- A pull tab on the free end of an exoskeleton's seat strap. An assistant draws the strap tight with it.
- It must also keep that end from slipping back through the buckle.
- The strap is 38 mm wide and 2 mm thick; the buckle's opening is 39 mm wide, and the strap runs through a gap of 2.5 mm between its bar and its frame.
- It is sewn on at 24° to the strap's length, starting 6 mm from the strap's centre line and 55 mm before the strap's free end.
- One hand pulls it, often in gloves. It lies against clothing and is washed with the harness.
- 60 a year.

The tab needs to be soft, easy to sew and as durable as the strap, so it is cut from 2 mm synthetic webbing. The taper cuts through the woven edges, so it is cut with a hot knife, which seals them against fraying. No hard part can press on the wearer.

It is 92 mm long, about the width of a palm. Sewn on at 24°, it crosses the strap and its far corner stands about 23 mm past the edge. That makes the strap's end wider than the 39 mm opening, but soft webbing can fold and follow through. The seam is what holds: strap and tab are 4 mm thick together there, and can't pass the buckle's 2.5 mm gap.

The sewn end is 16 mm wide, which keeps it within the strap. From there the tab widens to 24 mm, so that a gloved hand does not slide off. The two outer corners are rounded by 2 mm.

The part in FreeCAD (millimetres):

```python
"""Strap tail. Sewn to the seat strap's free end: a pull on it draws the strap tight, and it keeps the end from running out of the buckle."""

import FreeCAD as App
import Part
from FreeCAD import Vector

WEBBING_T = 2

outline = Part.makePolygon([
    Vector(0, -8, 0),
    Vector(92, -12, 0),
    Vector(92, 12, 0),
    Vector(0, 8, 0),
    Vector(0, -8, 0),
])
part = Part.Face(outline).extrude(Vector(0, 0, WEBBING_T))

# upright edges at the wide end
corners = [e for e in part.Edges
           if e.CenterOfMass.x > 91.9 and e.BoundBox.ZLength > WEBBING_T / 2]
part = part.makeFillet(2, corners)

result = part
Part.show(result)
```
